- The bar inside an outdoor keypad's body by which it hangs on its wall plate. 20,000 a year.
- Datum: midway between two M3 tapped holes in the body, 68 mm apart, on ribs 6 mm wide.
- It rests on two upright steel hooks, each 2 mm thick, at x = ±26.5. Their seats are 3 mm below the line of the holes.
- Behind the hooks' noses there is 6.5 mm of depth. The noses rise 3 mm above the seats.
- The installer lowers the body on without seeing the hooks.
- Worst load: 212 N down and 110 N away from the wall, shared equally by the hooks.
- An earth lead is joined to the bar at one screw, so it must conduct.
- Room: 84 mm long, 6 mm above the holes.
- Damp air, -30 to +65 °C.

Blind hanging is the hard part, so the bar finds the hooks itself. Each notch is 10 mm wide at the mouth and slopes in to a flat floor about 3 mm wide, which seats on the 2 mm hook. Both edges are notched alike, so the bar cannot be fitted upside down.

It is a flat blank, 79 x 11 x 2.5 mm, of galvanised steel DX51D, which conducts and needs no further coating. One compound die pierces and blanks it.

The notches leave 6 mm of height, and each screw is 7.5 mm outside its hook. Downward, 106 x 7.5 / 15 = 53 MPa; outward, 55 x 7.5 / 6.25 = 66 MPa. The total of 119 MPa stays under an assumed yield of 140 MPa, though not by much. The notch corners are rounded to 1.2 mm to ease the stress there.

The model, in CadQuery:

```python
"""Hanger."""

import math

import cadquery as cq

HANGER_X = 34
HANGER_W = 11
HANGER_T = 2.5
VEE_W = 10
VEE_H = 2.5
HOOK_X = 26.5

vee_top = VEE_W - 2 * VEE_H / math.tan(math.radians(40))

vee = (
    cq.Workplane("XY", origin=(0, -HANGER_W / 2, 0))
    .polyline([(-VEE_W / 2, 0), (VEE_W / 2, 0), (vee_top / 2, VEE_H), (-vee_top / 2, VEE_H)])
    .close()
    .extrude(HANGER_T)
)
vees = (
    vee.translate((-HOOK_X, 0, 0))
    .union(vee.translate((HOOK_X, 0, 0)))
    .mirror("XZ", union=True)
)

hanger = (
    cq.Workplane("XY")
    .box(2 * HANGER_X + HANGER_W, HANGER_W, HANGER_T, centered=(True, True, False))
    .edges("|Z")
    .fillet(4)
    .cut(vees)
)
hanger = (
    hanger.edges("|Z")
    .filter(lambda e: abs(e.Center().x) < HANGER_X)
    .fillet(1.2)
    .faces(">Z")
    .workplane(origin=(0, 0, 0))
    .pushPoints([(-HANGER_X, 0), (HANGER_X, 0)])
    .hole(2 * 1.7)
)

result = hanger
```
